Design the engine-side half of a variable V-belt pulley. It also carries the starter belt.

- Datum: the face of the post's collar that it bears on, 36 mm across. Distances are positive away from the engine.
- Post: steel, 32.04 mm seat, running out from the collar for 20.9 mm.
- Drive belt: its flank needs a face sloping 12.5° from the radial plane, 21.4 mm out at radius 18 mm. The belt's back climbs to radius 75 mm. It slips at every start.
- Starter belt: 10 mm Z section, 36° groove, centred 0.65 mm out from the datum.
- Loads: 2,460 N toward the engine, 25 N m, 3,600 rpm.
- Room: 185 mm across.
- Up to 120 °C; dust and splashes.
- 20,000 a year.

The grip on the post decides the material. Aluminium heated by 100 °C would outgrow the steel by about 0.03 mm and lose most of the 0.04 mm fit. Grey iron, EN-GJL-250, grows almost with the post and stands the slipping belt. It is sand cast, turned in two chuckings and ground in the bore.

I stop at 167 mm across, which gives 31.5 m/s at the rim; the full 185 mm would reach 35. The cone ends at radius 77 mm, just past the belt. The starter groove is cut from solid, 10.5 mm wide and 11 mm deep, leaving 2 mm of rim on each side at the chamfered edge.

A recess in the back, between radii of 32 and 58 mm, takes out iron and leaves about 8 mm under the cone at its outer edge. Three ribs cross it to the boss, which is faced to bear on the collar. The recess has 10° of draft and generous fillets so that the pattern leaves the sand cleanly.

The model, in FreeCAD:

```python
"""Fixed sheave.

z points away from the engine. z = 0 is the rim's face toward the engine; the face of the post's collar, the datum, lies at z = BOSS_Z, 7 mm further out.
FIXED_AT and BOSS_AT are the places of these two faces from the post's engine end.
"""

import math
import FreeCAD as App
import Part
from FreeCAD import Vector

FIXED_AT = 11
BOSS_AT = 18
FACE_ANGLE, LAND_R, CONE_R = 12.5, 18, 77  # the fixed cone is flat inside and outside these radii
SLOPE = math.tan(math.radians(FACE_ANGLE))
FIXED_R, FIXED_RIM = 83.5, 15.3
GROOVE_W, GROOVE_ANGLE, GROOVE_DEPTH = 10.5, 36, 11
STEP_R, STEP_H, STEP_W = 69.5, 0.8, 1.2
RECESS_R, BOSS_R, RECESS_DEPTH, RECESS_DRAFT, RECESS_FILLET = 58, 32, 12, 10, 3.5
RIB_W = 4.5
RIB_FOOT = 35
RIB_SLOPE = 17
RIB_DRAFT = 10
RIB_FILLET = 2.5
BOSS_Z, FIXED_H = BOSS_AT - FIXED_AT, FIXED_RIM + (CONE_R - LAND_R) * SLOPE
EDGE = 0.4
SEAT_D = 32
ORIGIN, Y_AXIS, Z_AXIS = Vector(0, 0, 0), Vector(0, 1, 0), Vector(0, 0, 1)


def tan(degrees):
    return math.tan(math.radians(degrees))


def turned(corners):
    """A solid of revolution about z from corners (r, z)."""
    points = [Vector(r, 0, z) for r, z in corners]
    return Part.Face(Part.makePolygon(points + points[:1])).revolve(ORIGIN, Z_AXIS, 360)


def rounding(before, corner, after, radius):
    """Start, middle and end of the arc that rounds a corner between its two neighbours."""
    u, v = (before - corner).normalize(), (after - corner).normalize()
    half = u.getAngle(v) / 2
    setback = radius / math.tan(half)
    middle = corner + (u + v).normalize() * (radius / math.sin(half) - radius)
    return corner + u * setback, middle, corner + v * setback


def recess():
    """The cast hollow behind the fixed sheave, with its boss and three round-backed ribs, open past its back."""
    lean, head = tan(RECESS_DRAFT), 8
    x = -RECESS_R / 2
    profile = Part.makePolygon([
        Vector(x, -RIB_W / 2, 0), Vector(x, RIB_W / 2, 0),
        Vector(x, RIB_W / 2 + 20 * tan(RIB_DRAFT), 20), Vector(x, -RIB_W / 2 - 20 * tan(RIB_DRAFT), 20),
        Vector(x, -RIB_W / 2, 0),
    ])
    rib = Part.Face(profile).extrude(Vector(RECESS_R, 0, 0))
    back = [e for e in rib.Edges if e.BoundBox.ZMax < 0.1 and e.BoundBox.XLength > RIB_W]
    rib = rib.makeFillet(RIB_W / 2, back)
    rib = rib.rotated(ORIGIN, Y_AXIS, RIB_SLOPE).translated(Vector(RIB_FOOT, 0, BOSS_Z))

    a, b, c, d = [Vector(r, 0, z) for r, z in (
        (BOSS_R - head * lean, -head), (RECESS_R + head * lean, -head),
        (RECESS_R - RECESS_DEPTH * lean, RECESS_DEPTH), (BOSS_R + RECESS_DEPTH * lean, RECESS_DEPTH))]
    outer = rounding(b, c, d, RECESS_FILLET)
    inner = rounding(c, d, a, RECESS_FILLET)
    section = Part.Wire([
        Part.makeLine(a, b),
        Part.makeLine(b, outer[0]),
        Part.Arc(*outer).toShape(),
        Part.makeLine(outer[2], inner[0]),
        Part.Arc(*inner).toShape(),
        Part.makeLine(inner[2], a),
    ])
    room = Part.Face(section).revolve(ORIGIN, Z_AXIS, 360)
    for angle in (0, 120, 240):
        room = room.cut(rib.rotated(ORIGIN, Z_AXIS, angle))

    def at_rib_root(edge):
        """Whether an edge is where a rib meets the walls or the floor of the hollow."""
        if isinstance(edge.Curve, Part.Line):
            return edge.BoundBox.ZMin > RECESS_DEPTH - 0.1
        return not isinstance(edge.Curve, Part.Circle)

    room = room.makeFillet(RIB_FILLET, [e for e in room.Edges if at_rib_root(e)])
    return room.fuse(turned([(0, -head), (RIB_FOOT + head, -head), (RIB_FOOT + 0.5, BOSS_Z), (0, BOSS_Z)]))


middle, floor = FIXED_RIM / 2, GROOVE_W / 2 - GROOVE_DEPTH * tan(GROOVE_ANGLE / 2)
sheave = turned([(SEAT_D / 2, STEP_H), (STEP_R, STEP_H), (STEP_R + STEP_W, 0), (FIXED_R, 0), (FIXED_R, FIXED_RIM),
                 (CONE_R, FIXED_RIM), (LAND_R, FIXED_H), (SEAT_D / 2, FIXED_H)])
sheave = sheave.cut(recess())
circles = [e for e in sheave.Edges if isinstance(e.Curve, Part.Circle)]
sheave = sheave.makeChamfer(EDGE, [
    e for e in circles
    if e.Curve.Radius > FIXED_R - 0.1 or abs(e.Curve.Radius - SEAT_D / 2) < 0.1
])
sheave = sheave.cut(turned([(FIXED_R, middle - GROOVE_W / 2), (FIXED_R, middle + GROOVE_W / 2),
                            (FIXED_R - GROOVE_DEPTH, middle + floor), (FIXED_R - GROOVE_DEPTH, middle - floor)]))

result = sheave
Part.show(result)
```
